This closes a toy's lithium pack for good: nobody may open it without breaking it. 100,000 a year.

Datum: ground under the craft's centre, y aft, z up, mm. The PP case's rim is at z 21.8. It is 22.5 wide outside, from y -3.9 to 46.8, with 0.8 walls. The pack slides forward under a roof at z 22.8.

The case's front wall has a notch, x -8.6 to 9.5 at its sill and 3° wider a side upward. In it sit a USB socket, x -8.4 to -0.4, top at 12.9, and a power socket, x 1.4 to 9.4, top at 17.1. Plugging pushes both about. A charge lamp on the board must show between them.

The cell's top is at 20.8 and carries a foam pad 1.5 thick. Ahead of the cell, its tray's front wall, at y 2.25, needs backing. That wall is open from x -6.4 to 6.4, where the cell's tabs fold up to z 20.4 and need their room. In a fall the 13 g cell strikes the lid with 42 N.

The case is PP, so the lid is PP too, and the two can be welded by ultrasound without screws or glue.

The plate is 0.8 mm thick and leaves 0.2 under the roof. It squeezes the foam from 1.5 to 1.0 mm, which keeps the cell still.

A spigot reaches 0.95 mm into the case. Its tip has 0.1 mm of play to lead in; above that it is 0.2 mm too large and melts into the wall. The joint is some 120 mm long, so 42 N loads it at only about 0.4 MPa.

At the front an apron fills the notch down to 0.1 mm above each socket, so neither can lift when plugged. It steps between their two heights. Between the sockets, below the apron, a slit 1.8 mm wide stays open for the lamp.

Two ribs behind the apron back the tray's front wall. The plate's front edge is bevelled 0.4 mm to enter under the roof.

The part in FreeCAD (millimetres):

```python
"""Battery lid."""

import FreeCAD as App
import Part
from FreeCAD import Vector
import math

LEAST_DRAFT = 0.55
PLAY = 0.1
FLOOR_Z = 22.8
BELLY_Z = 7.5
BELLY_TOP_Y = 47
BELLY_FOOT_Y = 44.6
PCB_T = 0.8
PACK_X, PACK_FRONT, PACK_Z, PACK_TOP, PACK_DRAFT, PACK_WALL, PACK_R = 11.1, -3.8, 8.5, 22.6, 0.6, 0.8, 1.5
SPIGOT, SHEAR = 0.95, 0.2  # the lid's shear joint: its depth and its interference
CELL_W = 20
CELL_Y = 3.2
TRAY_WALL = 0.75
USB_X, USB_W, USB_H = -4.4, 8, 2.8  # micro USB B, over its flare
PORT_LEAN = 3
PLUG_X = 5.4
PLUG_W = 8
SOCKET_H = 7
PACK_FLOOR = PACK_Z + PACK_WALL
PACK_RIM = PACK_TOP - PACK_WALL
PACK_BOARD_TOP = PACK_FLOOR + PCB_T


def tan(degrees):
    return math.tan(math.radians(degrees))


def block(x0, x1, y0, y1, z0, z1, taper=0):
    """A rib, pad or pocket of that size at z0, that narrows toward z1."""
    wires = []
    for z, inset in ((z0, 0), (z1, abs(z1 - z0) * tan(taper))):
        corners = [
            Vector(x0 + inset, y0 + inset, z),
            Vector(x1 - inset, y0 + inset, z),
            Vector(x1 - inset, y1 - inset, z),
            Vector(x0 + inset, y1 - inset, z),
        ]
        wires.append(Part.makePolygon(corners + corners[:1]))
    return Part.makeLoft(wires, True, True)


def slab(width, *points):
    """A polygon on the YZ plane, as wide to each side of it."""
    corners = [Vector(-width / 2, y, z) for y, z in points]
    return Part.Face(Part.makePolygon(corners + corners[:1])).extrude(Vector(width, 0, 0))


def pair(shape):
    return [shape, shape.mirror(Vector(0, 0, 0), Vector(1, 0, 0))]


def tail_y(z):
    return BELLY_FOOT_Y + (BELLY_TOP_Y - BELLY_FOOT_Y) * (z - BELLY_Z) / (FLOOR_Z - BELLY_Z)


def pack_outline(depth, z):
    """The pack in plan at height z, depth inside its skin; its tail leans aft as it rises."""
    out = (z - PACK_Z) * tan(PACK_DRAFT) - depth
    front, rear = PACK_FRONT - out, tail_y(z) - depth
    x, r = PACK_X + out, PACK_R - depth
    m = r * (1 - math.sqrt(0.5))  # from a corner's sides to the middle of its arc

    def line(a, b):
        return Part.LineSegment(Vector(*a, z), Vector(*b, z)).toShape()

    def arc(a, b, c):
        return Part.Arc(Vector(*a, z), Vector(*b, z), Vector(*c, z)).toShape()

    return Part.Wire([
        line((r - x, front), (x - r, front)),
        arc((x - r, front), (x - m, front + m), (x, front + r)),
        line((x, front + r), (x, rear - r)),
        arc((x, rear - r), (x - m, rear - m), (x - r, rear)),
        line((x - r, rear), (r - x, rear)),
        arc((r - x, rear), (m - x, rear - m), (-x, rear - r)),
        line((-x, rear - r), (-x, front + r)),
        arc((-x, front + r), (m - x, front + m), (r - x, front)),
    ])


def pack_body(depth, z0, z1):
    return Part.makeLoft([pack_outline(depth, z) for z in (z0, z1)], True, True)


TRAY_FRONT = CELL_Y - TRAY_WALL - 2 * PLAY
PORT_LEFT, PORT_STEP, PORT_RIGHT = USB_X - USB_W / 2 - 2 * PLAY, PLUG_X - PLUG_W / 2 - PLAY, PLUG_X + PLUG_W / 2 + PLAY
PORT_SILL = PACK_BOARD_TOP - 0.4


def port_notch(play=0):
    """The board's two sockets come down this notch in the case's front."""
    spread = (PACK_RIM - PORT_SILL) * tan(PORT_LEAN) - play
    return block(PORT_LEFT - spread, PORT_RIGHT + spread, PACK_FRONT - 2, PACK_FRONT + 2 * PACK_WALL, PACK_RIM, PORT_SILL, PORT_LEAN)


def make_battery_lid():
    """Its spigot leads in, and melts into the case's wall. Its apron shuts the notch and holds both sockets down, and leaves a slit for the charge lamp."""
    front, tip = PACK_FRONT - (PACK_RIM - PACK_Z) * tan(PACK_DRAFT), PACK_RIM - SPIGOT
    spigot = Part.makeLoft(
        [pack_outline(PACK_WALL - over, z) for over, z in ((-PLAY, tip), (SHEAR, tip + PLAY + SHEAR), (SHEAR, PACK_RIM))], True, True
    )
    spigot = spigot.cut(block(0.4 - CELL_W / 2, CELL_W / 2 - 0.4, front, tail_y(tip) - 2 * PACK_WALL, tip - 1, PACK_RIM))

    apron = block(-12, 12, front, front + PACK_WALL + PLAY, PACK_RIM, PACK_BOARD_TOP + USB_H + PLAY, PACK_DRAFT)
    apron = apron.common(port_notch(1.5 * PLAY))
    apron = apron.cut(block(PORT_STEP, 12, front - 1, 0, PORT_SILL, PACK_BOARD_TOP + SOCKET_H + PLAY, PACK_DRAFT))
    apron = apron.multiFuse(
        pair(block(7.2, 8, front + 0.4, TRAY_FRONT - PLAY, PACK_RIM, PACK_BOARD_TOP + SOCKET_H + PLAY, LEAST_DRAFT))
    )  # they back the tray's front

    lid = pack_body(0, PACK_RIM, PACK_TOP).fuse(spigot).fuse(apron)
    lid = lid.cut(slab(30, (front - 1, PACK_TOP - 1.4), (front + 1.4, PACK_TOP + 1), (front - 1, PACK_TOP + 1)))
    return lid.removeSplitter()


result = make_battery_lid()
Part.show(result)
```
